Twelve times a year, a pin is needed to cross a fork and carry the block that rocks in it. The fork's ears are 9.5 mm thick and 52 mm over their outsides, with 15.00 mm holes, and between them sit two taper roller bearings of 15 mm bore, their inner rings centred 10.2 mm either side of the middle. The leg load is 3.0 kN across the pin; at each end a 2.5 mm washer and a 7 mm high M14 × 1.5 nut must press on the ear, and the pin has to pass through everything from one side without damage.

Each ear takes 1.5 kN, 11 mm from the middle of its bearing ring. That gives 16.6 N m, or 50 MPa in a 15 mm pin. Wear at the press fits matters more, so the pin is turned from 16MnCr5, case hardened and ground to 15.01 mm. It grips ears and rings, and the hard skin survives being pressed through.

The ground part is 51.2 mm long, 0.4 mm short of each ear's outer face, so the nuts clamp the ears and never bottom on the pin. The M14 threads are smaller than the 15 mm bores and pass through them freely. They stand 11.5 mm beyond the ground part, enough for washer, nut and a turn more.

Each thread starts from a relief with 1 mm radii, because a sharp groove could crack in the quench. The threads must be masked from the carburising: they are only 0.9 mm deep, and a case right through them would be brittle under the nuts.

Centres in both ends hold the pin for grinding. A 60° grinding centre would touch a plain 90° cone only with its point, and couldn't hold the pin true. So they are 60° centre holes, 5.3 mm wide, and a 2.5 mm pilot hole, 5 mm deep from the pin's end, keeps the point clear.

The model, in CadQuery:

```python
"""Fork pin."""

import cadquery as cq

LEAD_IN = 0.5
B7002 = (15, 32, 9)  # bearing's bore, outside and width; this pin uses only the 15 mm bore
JOURNAL_15 = B7002[0] + 0.01  # k5
FORK_W = 52
PIN_THREAD = 14
PIN_PITCH = 1.5
PIN_END = 11.5
PIN_SHORT = 0.4
PIN_RELIEF, PIN_FILLET = 2.1, 1  # a rounded thread relief, for the quench
CENTRE_D, CENTRE_DEEP, PILOT_D, PILOT_DEEP = 5.3, 2.425, 2.5, 5  # 60 degree centre holes, for grinding; both depths from the pin's end


def bevelled(points):
    """Half a section as (radius, z), from corners given as (diameter, z) or (diameter, z, chamfer)."""
    plain, out = [cq.Vector(p[0] / 2, p[1]) for p in points], []
    for k, point in enumerate(points):
        near = (plain[k - 1], plain[(k + 1) % len(plain)])
        out += [plain[k] + (other - plain[k]).normalized() * point[2] for other in near] if len(point) > 2 else [plain[k]]
    return [(p.x, p.y) for p in out]


PIN_L = FORK_W - 2 * PIN_SHORT
PIN_CORE, PIN_TIP = PIN_THREAD - 1.5 * PIN_PITCH, PIN_L / 2 + PIN_END
PIN_HALF = [
    (JOURNAL_15, PIN_L / 2, LEAD_IN), (PIN_CORE, PIN_L / 2), (PIN_CORE, PIN_L / 2 + PIN_RELIEF), (PIN_THREAD, PIN_L / 2 + PIN_RELIEF + 0.75 * PIN_PITCH),
    (PIN_THREAD, PIN_TIP, 0.75 * PIN_PITCH), (CENTRE_D, PIN_TIP), (PILOT_D, PIN_TIP - CENTRE_DEEP),
    (PILOT_D, PIN_TIP - PILOT_DEEP), (0, PIN_TIP - PILOT_DEEP - 0.3 * PILOT_D)]  # ends in the drill's point
PIN_SECTION = [(d, -z, *rest) for d, z, *rest in PIN_HALF[::-1]] + PIN_HALF

pin = (
    cq.Workplane("XZ")
    .polyline(bevelled(PIN_SECTION))
    .close()
    .revolve(360, (0, 0, 0), (0, 1, 0))
    .edges("%CIRCLE")
    .filter(lambda e: abs(e.radius() - PIN_CORE / 2) < 0.01 and abs(e.Center().z) < PIN_TIP - 1)
    .fillet(PIN_FILLET)
)

result = pin
```
